- Closes the top of a two-bladed drone propeller's hub, so that the folding blades are held from both sides.
- Datum: the rotor's axis. The blades pivot at 43 mm to either side of it.
- Each blade root is a flat disc, 38 mm across, under a washer of the same size. The washer's top is where this part begins. A spring below holds root and washers up against this part, and lets them sink by 0.1 mm.
- At each pivot a steel sleeve, 14 mm outside with 0.3 mm chamfers, stands 1.5 mm above the washer. An M8 screw with a 14 mm head passes through it into the hub.
- Blades must turn freely, so the screws' force must go into the sleeves and not into the roots.
- Loads for each blade: 5.2 kN outward, half of it on this part, and 237 N of lift acting 480 mm from the pivot.
- Yearly need: 800.

Lift tries to tip each root, and its outer edge pries this plate upward. The 114 N m, taken over about 25 mm of root, is 4.6 kN. Beside the screw head a 5 mm plate then bends at about 170 MPa. At 3 mm it would be near 480 MPa, close to the yield of 7075, so I use 5 mm.

The outward pull bears on the sleeve's end. Each sleeve sits in a 14 mm seat, 1.5 mm deep: 2.6 kN over 14 x 1.2 mm is 155 MPa. That is too near the limit of a soft sheet alloy, and settles 7075.

The plate rests on the floors of these seats, so the screws clamp the sleeves and leave the blades free, with 0.1 mm of play. A seat bored 0.1 mm too deep would use that up, so I hold the depth to 1.5 ± 0.05 mm.

The outline is cut by laser: 38 mm wide with round ends, to cover the washers. The seats are bored afterwards, since their spacing must match the hub's. Then it is tumbled and anodised.

The part in FreeCAD (millimetres):

```python
"""Hub plate."""

import FreeCAD as App
import Part
from FreeCAD import Vector

HUB_W = 38
PIVOT_R = 43
PIVOT_D = 14
HUB_PLATE_T = 5
PIVOT_BORE = 8.5
PLATE_SINK = 1.5
PIVOTS = [(PIVOT_R, 0), (-PIVOT_R, 0)]


def hub_outline():
    r = HUB_W / 2
    edges = [
        Part.LineSegment(Vector(-PIVOT_R, -r, 0), Vector(PIVOT_R, -r, 0)).toShape(),
        Part.Arc(Vector(PIVOT_R, -r, 0), Vector(PIVOT_R + r, 0, 0), Vector(PIVOT_R, r, 0)).toShape(),
        Part.LineSegment(Vector(PIVOT_R, r, 0), Vector(-PIVOT_R, r, 0)).toShape(),
        Part.Arc(Vector(-PIVOT_R, r, 0), Vector(-PIVOT_R - r, 0, 0), Vector(-PIVOT_R, -r, 0)).toShape(),
    ]
    return Part.Face(Part.Wire(edges))


part = hub_outline().extrude(Vector(0, 0, HUB_PLATE_T))
for x, y in PIVOTS:
    part = part.cut(Part.makeCylinder(PIVOT_BORE / 2, HUB_PLATE_T + 2, Vector(x, y, -1)))
    part = part.cut(Part.makeCylinder(PIVOT_D / 2, PLATE_SINK + 1, Vector(x, y, -1)))

result = part
Part.show(result)
```
